- This wall closes the belt-side end of a sheet hood over a gearbox. Heights are from the hood's lower edge, widths from its middle.
- Hood: 2 mm mild steel, 676 mm wide and 393 mm high inside, upper corners bent to 2 mm inside radius. It is painted once its ends are in.
- A 40 mm shaft passes through at height 85, width 0. Its 208 mm belt pulley stays on when the hood is lifted straight up.
- An oil sight glass, 27 mm across, lies 29 mm behind the wall at height 17, 218 mm towards the operator. It is read from the belt side.
- Outside, a belt case with a locked door covers the wall to height 342 and 300 mm to each side.
- Indoors, with metal dust. No load except handling.
- 60 a year.

The hood has to come off with the pulley still on its shaft, so the shaft's opening can't be a closed hole. I cut a slot 76 mm wide from the lower edge up to a half-round about the shaft's axis. It leaves 18 mm of air on each side of the shaft.

The sight glass gets a 40 mm notch, also open below. A 40 mm hole centred only 17 mm above the edge would break out of it anyway. Both openings lie behind the locked belt case, so they need no covers.

The wall is flat 2 mm DC01, laser cut, which suits 60 a year because it needs no tool. It has the hood's own thickness and steel, so the two weld easily and are powder coated together. The outline fills the hood's inside, 676 x 393 mm, and its upper corners have the 2 mm radius of the hood's bends, so that the weld has no gap to bridge there.

The part in FreeCAD (millimetres):

```python
"""Hood belt end."""

import FreeCAD as App
import Part
from FreeCAD import Vector

SHEET = 2  # all folded sheet; the inside bend radius is one thickness
AXIS_Z = 1415  # the shaft's axis above the floor, as are the two tops below
HEAD_HALF = 340
HOUSING_TOP = 1330
HOOD_TOP = 1725
SIGHT_GLASS = (-218, -68)
SHAFT_SLOT = 76


def slot(x, y, width):
    """Slot open at the lower edge of the sheet, with its round end centred on x, y."""
    r = width / 2
    left, right = Vector(x - r, y, 0), Vector(x + r, y, 0)
    low_left, low_right = Vector(x - r, -r, 0), Vector(x + r, -r, 0)
    wire = Part.Wire([
        Part.makeLine(low_left, low_right),
        Part.makeLine(low_right, right),
        Part.Arc(right, Vector(x, y + r, 0), left).toShape(),
        Part.makeLine(left, low_left),
    ])
    return Part.Face(wire).extrude(Vector(0, 0, SHEET))


high, axis = HOOD_TOP - HOUSING_TOP - SHEET, AXIS_Z - HOUSING_TOP
half = HEAD_HALF - SHEET

end = Part.makeBox(2 * half, high, SHEET, Vector(-half, 0, 0))
corners = [e for e in end.Edges
           if abs(e.CenterOfMass.y - high) < 0.001 and abs(e.CenterOfMass.z - SHEET / 2) < 0.001]
end = end.makeFillet(SHEET, corners)
end = end.cut(slot(0, axis, SHAFT_SLOT))  # drops over the shaft
end = end.cut(slot(SIGHT_GLASS[0], axis + SIGHT_GLASS[1], 40))  # the oil level is read from the belt door

result = end
Part.show(result)
```
